A robot's torso is made in two halves, side by side. We need one piece across their backs that keeps them in line and holds the rear pivot of the neck.

Measure from the midplane (x), forward (y) and up from the plinth (z), in mm. The torso's back is flat at y -41 and has M4 threads at x ±39, z 698 and 716. The neck is 45 wide, and ends in an eye of 16 radius round an M6 bolt at y -70, z 743. Above z 723 it needs free room between the torso and the eye. A 3 mm camera lead comes down the middle of the back.

Head and neck weigh about 0.9 kg and lean forward, which pulls the pivot up with less than 10 N; the head's drives can add about 30 N. The posts carry the arms' loads. The piece is in plain view, in a dry room. Make 20 a year.

The load is tiny, so stiffness and access set the form: a 100 mm wide block with a web below and two cheeks above. The cheeks stand 56 mm apart and clear the 45 mm neck. A 20 mm round spacer on each closes the gap at the pivot only, so the bolt clamps the neck and hardly bends the cheeks. Faces exactly 45 mm apart would leave the neck no play to slide in, so each spacer is 0.1 mm shorter and the faces stand 45.2 mm apart; the bolt then draws each cheek in by 0.1 mm.

The M6 bolt's head and nut are sunk 10.6 mm into the sides; the nut's recess is wider, for a socket. Four M4 x 45 screws pass through 37 mm of solid block, with their heads sunk in the back. The middle of the back is set in 6 mm, and the camera's lead comes down behind it.

PETG filament printing suits a chunky piece at this number. It lies on its flat torso face, which makes that face true and gives the print a broad base. The plastic itself is red, so this visible piece needs no paint.

CAD program (build123d, mm):

```python
"""Spine bracket."""

from collections import namedtuple
from functools import cache
from build123d import *

X = Vector(1, 0, 0)
Y = Vector(0, 1, 0)
Fix = namedtuple("Fix", "kind at way grip")  # a screw: its standard, the seat of its head, the way it comes from, the length it clamps
SHOULDER_Y = 5
CHEST_HALF = 50
CHEST_DEEP = 92
CHEST_BACK = SHOULDER_Y - CHEST_DEEP / 2
BRACKET_END, BRACKET_WEB, BRACKET_BACK, BRACKET_GAP = 690, 723, -82, 28
PIVOT_Y, PIVOT_Z, LUG_R = -70, 743, 22
BRACKET_SCREWS = [Fix("ISO4762 M4x45", (s * 39, -78, z), -Y, 37) for s in (-1, 1) for z in (698, 716)]
PIVOT_BOLT = Fix("ISO4762 M6x90", (-41, PIVOT_Y, PIVOT_Z), -X, 82)
TRUSS_HALF = 22.5
PLAY = 0.2  # of the neck between the spacers, until the bolt draws the cheeks in


def spot(axis, h, u=0, v=0):
    """The point h along an axis, at u, v on the other two, in the order x, y, z."""
    return Vector({"x": (h, u, v), "y": (u, h, v), "z": (u, v, h)}[axis])


def turned(axis, profile, u=0, v=0):
    """A solid of revolution from its (radius, height) corners."""
    face = Face(Wire.make_polygon([spot(axis, h, u + r, v) for r, h in profile]))
    return Solid.revolve(face, 360, Axis(spot(axis, 0, u, v), spot(axis, 1)))


def rod(axis, d, a, b, u=0, v=0):
    return Solid.make_cylinder(d / 2, abs(b - a), Plane(spot(axis, min(a, b), u, v), z_dir=spot(axis, 1)))


def prism(axis, a, b, corners, r=0):
    """An outline on the other two axes, its corners rounded to r, from a to b."""
    face = Face(Wire.make_polygon([spot(axis, a, u, v) for u, v in corners]))
    return Solid.extrude(face.fillet_2d(r, face.vertices()) if r else face, spot(axis, b - a))


def block(x0, x1, y0, y1, z0, z1, r=0, axis="z"):
    (a, b), (u0, u1), (v0, v1) = {"x": ((x0, x1), (y0, y1), (z0, z1)), "y": ((y0, y1), (x0, x1), (z0, z1)), "z": ((z0, z1), (x0, x1), (y0, y1))}[axis]
    return prism(axis, a, b, [(u0, v0), (u1, v0), (u1, v1), (u0, v1)], r)


def cut(*solids):
    add(list(solids), mode=Mode.SUBTRACT)


HEADS = {"ISO4762": {2: (3.8, 2), 3: (5.5, 3), 4: (7, 4), 5: (8.5, 5), 6: (10, 6)}, "ISO7380-2": {3: (6.9, 1.65), 4: (9.4, 2.2), 5: (11.8, 2.75)},
         "WAFER": {2: (6, 1.3)}, "TAPPING": {2.2: (4.2, 1.8), 2.9: (5.5, 2.4)}}
CLEARANCE = {2: 2.4, 2.2: 2.6, 2.9: 3.3, 3: 3.4, 4: 4.5, 5: 5.5, 6: 6.6}
WASHERS = {5: (5.3, 10, 1), 6: (6.4, 12, 1.6)}


def screw_sizes(kind):
    """Thread, length, head diameter and head height."""
    family, size = kind.split()
    d, length = map(float, size.lstrip("M").split("x"))
    return (d, length, *HEADS[family][d])


def seat(fix):
    return Plane(fix.at, z_dir=fix.way).location


def holes(fixes, room=30, at=Location()):
    """Clearance holes, counterbored for the head over room."""
    out = []
    for fix in fixes:
        d, _, head, _ = screw_sizes(fix.kind)
        r, end = CLEARANCE[d] / 2, -fix.grip - 0.4
        top = [(0, room), (head / 2 + 0.3, room), (head / 2 + 0.3, 0), (r, 0)] if room else [(0, 0.4), (r, 0.4)]
        out.append(at * seat(fix) * turned("z", [*top, (r, end), (0, end)]))
    return out


@cache
def make_spine_bracket():
    with BuildPart() as bracket:
        with BuildSketch(Plane.YZ):
            Polygon((CHEST_BACK, BRACKET_END), (CHEST_BACK, PIVOT_Z + 8), (PIVOT_Y + 13, PIVOT_Z + 17), (BRACKET_BACK - 8, PIVOT_Z - 8),
                    (BRACKET_BACK, BRACKET_WEB - 2), (BRACKET_BACK, BRACKET_END), align=None)
            with Locations((PIVOT_Y, PIVOT_Z)):
                Circle(LUG_R)
        extrude(amount=CHEST_HALF, both=True)
        chamfer([e for k in (0, -1) for e in bracket.faces().sort_by(Axis.X)[k].edges()], 1)
        # room for the neck between the cheeks, and the recess in the web's back
        cut(block(-BRACKET_GAP, BRACKET_GAP, -120, 0, BRACKET_WEB, 812), block(-BRACKET_GAP, BRACKET_GAP, -120, BRACKET_BACK + 6, BRACKET_END + 4, 812))
        add([rod("x", 20, s * (TRUSS_HALF + PLAY / 2), s * BRACKET_GAP, PIVOT_Y, PIVOT_Z) for s in (-1, 1)])  # spacers
        floor = PIVOT_BOLT.grip / 2 - WASHERS[6][2]
        # the wider recess takes the nut's socket
        cut(*holes(BRACKET_SCREWS), *holes([PIVOT_BOLT], 0), rod("x", 12.6, -60, -floor, PIVOT_Y, PIVOT_Z), rod("x", 16, floor, 60, PIVOT_Y, PIVOT_Z))
    return bracket.part


result = make_spine_bracket()
```
